This threaded insert sits flush in each end of a busbar insulator, 25 mm high and 22 mm across its ends with 1 mm round edges, whose glass-filled polyester is pressed round it. An M6 screw enters it by up to 6.5 mm, and must neither turn it when tightened nor draw it out when a short circuit tips the insulator, an estimated pull of 300 N × 27.5 mm / 10 mm = 825 N. One insert is live at 230 V and the opposite one earthed, so at least 5 mm of plastic must remain between the two; 24,000 are needed a year.

Two things can go wrong: the insert turns with its screw, or it pulls out. Hexagon bar, 10 mm across flats, settles the first with no extra machining, because the plastic grips its flats.

Against the pull, a groove 2 mm wide and 8.6 mm in diameter runs round the middle and fills with plastic. Its shoulder has 28.5 mm², so 825 N presses the plastic with 29 MPa. The neck keeps 1.3 mm of brass round the M6 thread, about 30 mm², and sees 28 MPa.

The length is 9 mm. That takes the full 6.5 mm of screw and leaves 25 - 2 × 9 = 7 mm of plastic between the two inserts.

The thread runs right through, so the insert can go in either way up. At the buried end polyester would run in under pressure and block the screw, so each insert is moulded on a threaded pin, which fills all 9 mm of thread, ends level with the inner face and is unscrewed once the plastic has cured.

C360 is a free-cutting brass. At 24,000 a year it pays that the bar is faced, drilled, tapped, grooved and parted off in one chucking, then tumbled to remove burrs.

CAD program (build123d, mm):

```python
"""Insulator insert."""

from math import acos, cos, radians, sin, tan
from build123d import *

INSERT_AF, INSERT_L, INSERT_NECK_D, INSERT_NECK_L, INSERT_THREAD = 10, 9, 8.6, 2, 6


def polar(r, angle):
    return Vector(r * cos(radians(angle)), r * sin(radians(angle)))


def outline(points, plane=Plane.XY):
    """A sketch inside these corners; a third number is a corner's radius."""
    if sum(a[0] * b[1] - a[1] * b[0] for a, b in zip(points, points[1:] + points[:1])) < 0:
        points = points[::-1]
    corners, edges, ends = [Vector(*p[:2]) for p in points], [], []
    for k, (p, given) in enumerate(zip(corners, points)):
        if len(given) < 3:
            ends.append((p, p))
            continue
        u, v = (corners[k - 1] - p).normalized(), (corners[(k + 1) % len(corners)] - p).normalized()
        r, half = given[2], acos(u.dot(v)) / 2
        ends.append((p + u * (r / tan(half)), p + v * (r / tan(half))))
        edges.append(Edge.make_three_point_arc(ends[-1][0], p + (u + v).normalized() * (r / sin(half) - r), ends[-1][1]))
    edges += [Edge.make_line(a[1], b[0]) for a, b in zip(ends, ends[1:] + ends[:1]) if (a[1] - b[0]).length > 1e-6]
    face = Face(Wire(edges))
    return plane * (face if face.normal_at().Z > 0 else -face)


def oblong(x0, x1, y0, y1, plane=Plane.XY, r=0):
    return outline([(*p, r) if r else p for p in ((x0, y0), (x1, y0), (x1, y1), (x0, y1))], plane)


CUT = Mode.SUBTRACT


def hexagon(af, plane=Plane.XY):
    return outline([tuple(polar(af / 2 / cos(radians(30)), 60 * k))[:2] for k in range(6)], plane)


def insert_groove(z):
    """The section of the groove that anchors an insert against the screw's pull."""
    return oblong(INSERT_NECK_D / 2, 0.7 * INSERT_AF, z + (INSERT_L - INSERT_NECK_L) / 2, z + (INSERT_L + INSERT_NECK_L) / 2, Plane.XZ)


with BuildPart() as insert:
    extrude(hexagon(INSERT_AF), INSERT_L)
    revolve(insert_groove(0), Axis.Z, mode=CUT)
    Hole(INSERT_THREAD / 2)  # tapped right through; a threaded pin fills it in the mould

result = insert.part
```
